A centrifuge's motor reaches up through a hole in the floor of its cold chamber. Something must close the gap round it, so that neither meltwater nor room air passes. Heights are from the chamber floor's upper face.
- Floor: steel sheet 0.8 mm thick, with a hole of 82 mm.
- Motor neck: 44 mm diameter, on the same axis, ending at 10 mm height. The motor's body, 76 mm across, ends 12 mm below the floor.
- The motor floats and can swing 3 mm sideways at the neck.
- Above, a hub of 22 mm diameter turns from 14 mm height. Within 60 mm radius, wider rotor parts start above 17 mm.
- It goes in and comes out from above by hand, since the motor is lifted out through the same hole.
- −10 to 40 °C, water, 70% ethanol.
- 3,000 are needed each year.

Swing and sealing together call for rubber. EPDM stays soft at −10 °C and stands water and ethanol, and one pressed moulding makes both seals.

At the neck, a collar 7 mm long has a bore of 41.8 mm. Stretched 5% over the 44 mm neck, it grips without a clamp.

At the floor, a groove as wide as the sheet is thick takes the hole's edge. Its root is 83 mm across, so it is squeezed 0.5 mm all round. The bead below stands out only 2 mm and is tapered, so that it snaps in from above and pulls out again. A flange 1.2 mm thick at its edge covers the sheet's top.

Between them lie a flat web of 1.5 mm and a thin cone. They fold and stretch when the motor swings, and pass little force to it. The top ends level with the neck, 4 mm under the turning hub. The hollow underside strips off its core.

The model, in OpenSCAD:

```openscad
// Boot. The bowl is the cold chamber; its floor's upper face, the brief's zero height, lies at z = 150.

$fn = 180;

BOWL_T = 0.8;
BOWL_FLOOR = 150;
BOWL_HOLE = 41;
NECK_D = 44;
NECK_TOP = 160;

ARC_STEPS = 16;

function unit(v) = v / norm(v);

// The points of an arc of radius r that rounds corner p between a and b.
function rounded(a, p, b, r) =
    let (
        u = unit(a - p),
        v = unit(b - p),
        half = acos(u * v) / 2,
        centre = p + unit(u + v) * r / sin(half),
        start = p + u * r / tan(half) - centre,
        from = atan2(start.y, start.x),
        sweep = (180 - 2 * half) * sign(cross(v, u))
    )
    [for (i = [0:ARC_STEPS])
        let (t = from + sweep * i / ARC_STEPS)
        centre + r * [cos(t), sin(t)]];

function xy(c) = [c[0], c[1]];

// A face through corners [x, y] or [x, y, radius].
module outline(corners) {
    n = len(corners);
    polygon([
        for (i = [0:n - 1])
            let (c = corners[i])
            each len(c) == 3
                ? rounded(xy(corners[(i + n - 1) % n]), xy(c), xy(corners[(i + 1) % n]), c[2])
                : [c]
    ]);
}

// A section [radius, height] turned about z.
module turned(corners) {
    rotate_extrude() outline(corners);
}

// stretched over the motor's neck, squeezed in the bowl's hole
neck = NECK_D / 2 - 1.1;
root = BOWL_HOLE + 0.5;
under = BOWL_FLOOR - BOWL_T;

turned([
    [neck, NECK_TOP - 7],
    [neck + 2.6, NECK_TOP - 7],
    [neck + 3, NECK_TOP - 1.5, 1],
    [BOWL_HOLE - 4.5, NECK_TOP - 1.5, 1],
    [BOWL_HOLE - 2, BOWL_FLOOR + 2],
    [BOWL_HOLE - 2, under - 2.5],
    [BOWL_HOLE, under - 2.5],
    [BOWL_HOLE + 2, under - 0.6],
    [BOWL_HOLE + 2, under],
    [root, under],
    [root, BOWL_FLOOR],
    [BOWL_HOLE + 4, BOWL_FLOOR],
    [BOWL_HOLE + 4, BOWL_FLOOR + 1.2],
    [BOWL_HOLE - 0.2, BOWL_FLOOR + 2],
    [BOWL_HOLE - 3.4, NECK_TOP, 2],
    [neck, NECK_TOP]
]);
```
